Please design the wall that closes the back of a welding positioner's frame and carries its electrical cabinet. Heights are from the floor; widths are from the centreline, plus toward the operator's side.

- Two side walls, 25 mm thick, end against it: outer faces at ±540, from 120 to 868 high. It must hold them parallel.
- Two floor rails, open tubes 60 wide, end against it at ±525, from 20 to 120 high. Their ends must be closed against dust.
- Cabinet, up to 40 kg, centre 100 mm behind: four M8 screws at ±255, heights 230 and 786, reaching 10.5 mm in.
- Six M20 × 1.5 cable glands with 15 mm of thread, height 240, at −215, −175, −135, −95, −55 and +110. An M6 earth screw at +60, same height.
- A resistor on the inside: M5 at −200, heights 443 and 693.

There is no room for nuts. We build 120 a year.

The wall has to tie two side walls together, close two tubes and offer threads for everything screwed to it. One flat plate does all three, so I cut it by laser from S235, which welds readily to the frame.

Thickness follows from the threads. At 12 mm the M8 screws engage over their full 10.5 mm, and the glands' 15 mm threads still pass through. The cabinet itself asks little: 40 kg at 100 mm pulls the upper screws with about 70 N in total.

The plate is 1,080 mm wide, flush with the side walls' outer faces. Below 120 mm it widens to 1,110 mm, and these ears cover the rails out to their outer faces at 555. The lower edge stops at 20 mm, level with the tubes' undersides.

The glands' holes are cut by laser with the outline. The core holes for M5, M6 and M8 are only 4.2, 5 and 6.8 mm, too small to cut cleanly enough for tapping through 12 mm, so they are drilled. All are tapped in the flat, before welding.

CAD program (FreeCAD, mm):

```python
"""Rear wall. Its ears close the rails. The origin lies on the inner face, on the centreline and 508 above the floor, level with the cabinet's middle; x runs toward the operator's side, y up and z out toward the cabinet."""

import FreeCAD as App
import Part
from FreeCAD import Vector

FOOT_T = 20
RAIL_W = 60
RAIL_H = 100
RAIL_Y = 525
REAR_T = 12
RAIL_TOP = FOOT_T + RAIL_H
WALL_Y = 540
WALL_TOP = 868
CABINET_Z = 508
CABINET_SCREWS = [(u, v) for u in (-255, 255) for v in (-278, 278)]
GLAND_US = (-215, -175, -135, -95, -55, 110)
GLAND_V = -268
CABINET_BOND = (60, -268)
RESISTOR = (-200, 60)
RESISTOR_SCREWS = 250


def holes(d, points, z0, z1):
    return [Part.makeCylinder(d / 2, z1 - z0, Vector(u, v, z0)) for u, v in points]


def outline(points):
    corners = [Vector(u, v, 0) for u, v in points]
    return Part.Face(Part.makePolygon(corners + corners[:1]))


RESISTOR_HOLES = [(RESISTOR[0], RESISTOR[1] + v) for v in (-RESISTOR_SCREWS / 2, RESISTOR_SCREWS / 2)]

ear, low, step, top = RAIL_Y + RAIL_W / 2, FOOT_T - CABINET_Z, RAIL_TOP - CABINET_Z, WALL_TOP - CABINET_Z
half = [(ear, low), (ear, step), (WALL_Y, step), (WALL_Y, top)]
wall = outline(half + [(-u, v) for u, v in reversed(half)]).extrude(Vector(0, 0, REAR_T))
wall = wall.cut(
    holes(8, CABINET_SCREWS, 0, REAR_T)
    + holes(6, [CABINET_BOND], 0, REAR_T)
    + holes(5, RESISTOR_HOLES, 0, REAR_T)
    + holes(20, [(u, GLAND_V) for u in GLAND_US], 0, REAR_T)
)

result = wall
Part.show(result)
```
